The rear top of a small indoor robot is a lid that carries the user's equipment and comes off for battery changes. In mm: x aft from the axle, y from the centreline, z up from the lid's supports.

- Carry 10 kg centred at x 53, on a 30 mm grid of 3 mm holes, four rows of nine.
- Supports: ribs 3 wide at x ±22, |y| 98.5 to 139.5; blocks at x 64 to 97, |y| 133 to 141.
- Walls: inner faces at x 141.3 and y ±141.3, tops at z 10.2. Their straight lengths end 106 from the middle, where 30° facets begin.
- M3 wall screws at z 6.2: x −22, 38 and 98 on each side; y −98, 0 and 98 at the rear.
- The neighbouring front panel ends at x −29.9, its top at z 5.2.
- A steel ledge will be welded underneath, x −29.5 to −14, |y| up to 72. Three fingers on it reach forward under the front panel, the outer two to x −46 and the middle one to x −36.
- The equipment's cable must pass down through the lid, and some equipment is fixed upright at its front edge.
- Dry indoor use; 150 a year.

A thin lid needs depth at its edges to carry 10 kg, and the wall screws need something upright to enter. Both come from one fold: 1.2 mm DC01, laser-cut, with a flange turned up on four sides to the top of the walls. DC01 also welds readily to the ledge.

The flanges' outer faces stand 0.4 mm inside the walls, so the lid comes out freely. It can't go straight up, as the ledge's fingers reach up to 16.1 mm under the front panel: its rear is tipped up 5°, the lid is drawn 18 mm aft, and then it lifts off. Side and rear flanges stop at 104.8 mm, short of the facets, which leaves four straight bends and no folded corners.

Nine 4.2 mm holes in the flanges take miniature clinch nuts for the wall screws. Their edges lie only 1.7 mm from the bends and would be drawn oval, so they are drilled after folding. The front flange stands 5 mm above the neighbouring panel and has three more nut holes for upright equipment, at the same height and drilled likewise. They lie too low for screws from the front: at z 6.2 an M3 shank reaches down to 4.7, and the panel's top is at 5.2. So the equipment stands behind the flange, and its screws enter from behind and end flush with the flange's front face, as the panel is only 0.4 mm away. The nuts have to sit behind the flange too, where a screw draws them out of the sheet instead of into it. So the equipment gets 3.4 mm holes and bears on the nuts themselves. A pull aft still hangs on the clinch alone, so heavy equipment is also screwed to the grid. A 17 × 6 mm slot near the rear lets the payload's cable through.

The model, in build123d:

```python
"""Deck. A shallow tray; its front flange is the cross rib.
Here z counts from the ground: the lid's supports, z 0 in the brief, lie at 99.8."""

import math
from build123d import *

CUT = Mode.SUBTRACT
SIDES = (-1, 1)  # left, right
T = 1.2  # shell sheet; every bend has an inside radius of one thickness
M3_CLEAR = 3.4
CLINCH_HOLE = 4.2  # M3 self-clinching nuts and standoffs
HALF = 142.5  # half the plan, over the wall
FACET, FACET_TURN = 26.5, 30  # two facets to a corner
FACET_IN = FACET * math.sin(math.radians(FACET_TURN))
FLAT = HALF - FACET_IN - FACET * math.cos(math.radians(FACET_TURN))  # half the length of a straight side
Z_RIM = 110
LID_GAP = 0.4
RIB_X = -29.5  # front face of the cross rib
Z_DECK, Z_DECK_SCREW = 101, 106
Z_SEAT = Z_DECK - T
GRID, GRID_X, GRID_COUNT, GRID_HOLE = 30, 53, (4, 9), 3
DECK_SCREW_X, DECK_SCREW_Y, RIB_NUT_Y = (-22, 38, 98), (-98, 0, 98), (-60, 0, 60)
DECK_HOLES = [(-10, -128), (-10, 0), (-10, 128), (92, -127)]
PATTERN_HOLES = [(x, s * y) for x, y in ((54, 32), (54, 84), (117, 32), (117, 84), (114, 27), (114, 89)) for s in SIDES]
PATTERN_HOLES += [(40, 52), (120, 52), (62, 8), (66, 68), (33, 103), (62, 100), (24, -80)]  # for development boards
PATTERN_D, CABLE_SLOT_X, CABLE_SLOT = 2.7, 119, (17, 6)


def upright(x, y, z, heading):
    """A plane on the outside of the wall: z points out along the heading, y up."""
    a = math.radians(heading)
    return Plane((x, y, z), (-math.sin(a), math.cos(a), 0), (math.cos(a), math.sin(a), 0)).location


def rear(y, z):
    return upright(HALF, y, z, 0)


def side(s, x, z):
    return upright(x, s * HALF, z, s * 90)


def plan(inset):
    """The twelve corners of the plan, so far inside the wall's outer face, counter-clockwise from the rear right."""
    half, flat = HALF - inset, FLAT - inset * math.tan(math.radians(FACET_TURN / 2))
    mid = HALF - FACET_IN - inset / math.cos(math.radians(FACET_TURN / 2)) / math.sqrt(2)
    corner = [(half, flat), (mid, mid), (flat, half)]
    return corner + [(-y, x) for x, y in corner] + [(-x, -y) for x, y in corner] + [(y, -x) for x, y in corner]


FLIP = Rot(180, 0, 0)
DECK_SCREWS = [side(s, x, Z_DECK_SCREW) for s in SIDES for x in DECK_SCREW_X] + [rear(y, Z_DECK_SCREW) for y in DECK_SCREW_Y]
DECK_NUTS = [p * Pos(0, 0, -2 * T - LID_GAP) * FLIP for p in DECK_SCREWS] + [upright(RIB_X + T, y, Z_DECK_SCREW, 0) for y in RIB_NUT_Y]


def flange(length, height, t=T):
    """A flange turned up from an edge that lies along y; the bend starts at x = 0, the sheet's underside is z = 0."""
    with BuildPart() as part:
        with BuildSketch(Plane.XZ):
            with Locations((0, 2 * t)):
                Circle(2 * t)
                Circle(t, mode=CUT)
            Rectangle(2 * t, 2 * t, align=(Align.MIN, Align.MIN), mode=Mode.INTERSECT)
            with Locations((t, 2 * t)):
                Rectangle(t, height - 2 * t, align=(Align.MIN, Align.MIN))
        extrude(amount=length / 2, both=True)
    return part.part


edge, nose, end = HALF - 3 * T - LID_GAP, RIB_X + 2 * T, FLAT - 1.5
under, high = Z_SEAT, Z_RIM - Z_SEAT
with BuildPart() as deck:
    with BuildSketch(Plane.XY.offset(under)):
        Polygon(*plan(T + 2 * LID_GAP), align=None)
        with Locations((nose, 0)):
            Rectangle(edge - nose, 2 * edge, align=(Align.MIN, Align.CENTER), mode=Mode.INTERSECT)
        with Locations((GRID_X, 0)), GridLocations(GRID, GRID, *GRID_COUNT):
            Circle(GRID_HOLE / 2, mode=CUT)
        with Locations(*DECK_HOLES):
            Circle(M3_CLEAR / 2, mode=CUT)
        with Locations(*PATTERN_HOLES):
            Circle(PATTERN_D / 2, mode=CUT)
        with Locations((CABLE_SLOT_X, 0)):
            RectangleRounded(*CABLE_SLOT, 1.5, mode=CUT)
    extrude(amount=T)
    with Locations(*[Location(((nose + end) / 2, s * edge, under), (0, 0, s * 90)) for s in SIDES]):
        add(flange(end - nose, high))
    with Locations((edge, 0, under)):
        add(flange(2 * end, high))
    with Locations(Location((nose, 0, under), (0, 0, 180))):
        add(flange(2 * edge, high))
    with Locations(*DECK_NUTS):
        Cylinder(CLINCH_HOLE / 2, 4 * T, mode=CUT)

result = deck.part
```
